This sheet repeats through the 14 mm long stator core of a 100 W servo motor; 540,000 are needed a year, and a separate end sheet closes each core. The core is bonded into a 56.00 mm frame bore, round a ten-pole rotor of 31.8 mm that needs a running gap of 0.4 mm and turns at up to 6,000 rpm. Twelve coils of 110 turns of 0.3 mm wire are wound in place, one to a tooth, over slot film 0.25 mm thick, by a needle that needs 1.1 mm to pass. The gap field reaches about 0.9 T. A fixture key 2 mm wide locates the core from its rim, in line with a tooth. The sheets must hold together as a pack before bonding.

Ten poles at 6,000 rpm make 500 Hz, so the core must be laminated; I take 0.5 mm M400-50A, stamped in a progressive die. The bore is 31.8 + 2 x 0.4 = 32.6 mm, and the rim 55.96 mm leaves a film of adhesive in the frame.

A tooth collects the field over a pitch of 8.5 mm. At 4.6 mm wide it runs at about 0.9 x 8.5 / 4.6 = 1.7 T. Half of that flux turns each way into the yoke, which needs 2.3 mm and has 2.4 mm at its thinnest, behind the middle of a slot. The slot's mouth is 1.6 mm, which leaves the needle its 1.1 mm between two films.

Six half-sheared pegs, 1.2 mm across and 0.25 mm high, lock each sheet into the next. They lie behind teeth, where the yoke is widest. The key's notch, 2 mm wide and 0.7 mm deep, sits behind a tooth that has no peg.

The model, in FreeCAD:

```python
"""Stator lamination."""

from math import cos, radians, sin, tan

import FreeCAD as App
import Part
from FreeCAD import Vector

BOND = 0.04
FRONT_SPIGOT_D = 56
TEETH = 12
LAYER = 0.5
CORE_D, CORE_BORE = FRONT_SPIGOT_D - BOND, 32.6
TOOTH_W, SLOT_IN, SLOT_OUT, SLOT_MOUTH = 4.6, 17.2, 24.7, 1.6
LOCK_D = 1.2
LOCK_H = 0.25
LOCK_GRIP = 0.01
STATOR_LOCKS = (6, 26)
CORE_NOTCH = (2, 0.7)
Z = Vector(0, 0, 1)


def polar(radius, angle):
    return radius * cos(radians(angle)), radius * sin(radians(angle))


def slope(angle, length):
    return tan(radians(angle)) * length


def shape(corners, height):
    """A polygonal prism; a third number rounds that corner."""
    points = [Vector(*corner[:2], 0) for corner in corners]
    solid = Part.Face(Part.makePolygon(points + points[:1])).extrude(Z * height)
    for radius in {corner[2] for corner in corners if len(corner) == 3}:
        places = [Vector(*corner[:2], height / 2) for corner in corners if corner[2:] == (radius,)]
        edges = [e for e in solid.Edges if any((e.CenterOfMass - place).Length < 1e-4 for place in places)]
        solid = solid.makeFillet(radius, edges)
    return solid


def cylinders(z, spots, diameter, height):
    return [Part.makeCylinder(diameter / 2, height, Vector(x, y, z)) for x, y in spots]


def lock_spots(locks):
    count, radius = locks
    return [polar(radius, k * 360 / count) for k in range(count)]


def slot_corners():
    """One slot, between the tooth on +X and the next one."""
    half = 180 / TEETH
    side = lambda u: slope(half, u) - SLOT_MOUTH / 2 / cos(radians(half))
    mirrored = lambda u, v, *r: (u * cos(radians(2 * half)) + v * sin(radians(2 * half)), u * sin(radians(2 * half)) - v * cos(radians(2 * half)), *r)
    flank = [(CORE_BORE / 2 - 1.5, side(CORE_BORE / 2 - 1.5)), (SLOT_IN, side(SLOT_IN)), (SLOT_IN, TOOTH_W / 2, 0.25), (SLOT_OUT, TOOTH_W / 2, 0.25)]
    return [*flank, (SLOT_OUT, slope(half, SLOT_OUT)), *(mirrored(*corner) for corner in reversed(flank))]


def stator_rim():
    """The core's outside, with a notch behind one tooth for the key of the winding and bonding fixtures."""
    width, depth = CORE_NOTCH
    low, high = CORE_D / 2 - depth, CORE_D / 2 + depth
    notch = shape([(-width / 2, high), (-width / 2, low, 0.3), (width / 2, low, 0.3), (width / 2, high)], LAYER)
    # the cylinder's seam lies in the notch
    return Part.makeCylinder(CORE_D / 2, LAYER).rotated(Vector(), Z, 90).cut(notch)


def stator_body():
    slot, rim = shape(slot_corners(), LAYER), stator_rim()
    # the bore's seam lies in a slot mouth
    bore = Part.makeCylinder(CORE_BORE / 2, LAYER).rotated(Vector(), Z, 180 / TEETH)
    body = rim.cut(bore)
    return body.cut([slot.rotated(Vector(), Z, k * 360 / TEETH) for k in range(TEETH)])


locks = STATOR_LOCKS
end = False

lamination = stator_body()
if not end:
    lamination = lamination.multiFuse(cylinders(LAYER, lock_spots(locks), LOCK_D + LOCK_GRIP, LOCK_H))
lamination = lamination.cut(cylinders(0, lock_spots(locks), LOCK_D, LAYER if end else LOCK_H))

result = lamination.removeSplitter()
Part.show(result)
```
